For handling in the works, an alternator with a round steel housing needs a point on top where a hoist can take hold, also once it is bolted to its engine and the pair is lowered on to its mounts. The housing is 322.7 mm in outside diameter; counted from its engine-side face, an end ring takes up the first 12 mm and the terminal box begins at 98 mm, so the lifting point and the hook must fit between them. Engine and alternator weigh an estimated 550 kg together, and with uneven slings one point may carry all of it, 550 x 9.81 = 5.4 kN straight up; 400 a year.

An upright plate on the crown of the housing takes an upright pull in its own plane and needs little length, which suits the short space between ring and terminal box. It is laser-cut from 9.53 mm S235, welded on and coated with the housing.

The foot is cut to the housing's radius of 161.35 mm, so the weld follows a close joint about 94 mm wide. A flat foot would touch only at the middle.

From there the plate tapers to a rounded top 64 mm above the housing. The 30 mm hole for the hook is centred 32 mm above the surface, which leaves 17 mm between the hole and both the housing and the top.

The 17 mm above the hole is the weakest place. Tearing out there would shear two faces: 5,400 / (2 x 17 x 9.53) = 17 MPa.

The part in OpenSCAD (millimetres):

```openscad
// Barrel lug. The origin is on the housing's axis, at the middle of the plate's thickness,
// 58 mm from the housing's engine-side face; x runs along the housing and z points up.

$fn = 96;

FOOT_T = 6.35;
PAD_T = 9.53;
STATOR_D = 312;
BARREL_BORE = STATOR_D - 2;
BARREL_D = BARREL_BORE + 2 * FOOT_T;

eye = BARREL_D / 2 + 32;
eye_d = 30;
foot_w = 96;
top_w = 54;
foot_z = eye - 42;
top_z = eye + 32;
corner_r = 26;

// The rounded top corners touch both the top and the sloping sides.
corner_angle = 90 + atan((foot_w - top_w) / 2 / (top_z - foot_z));
corner_y = top_w / 2 - corner_r / tan(corner_angle / 2);

module outline() {
    hull() {
        polygon([[-foot_w / 2, foot_z], [foot_w / 2, foot_z], [0, eye]]);
        for (side = [-1, 1])
            translate([side * corner_y, top_z - corner_r])
                circle(r = corner_r, $fn = 192);
    }
}

rotate([90, 0, 90])
    linear_extrude(height = PAD_T, center = true)
        difference() {
            outline();
            circle(d = BARREL_D, $fn = 720);
            translate([0, eye])
                circle(d = eye_d);
        }
```
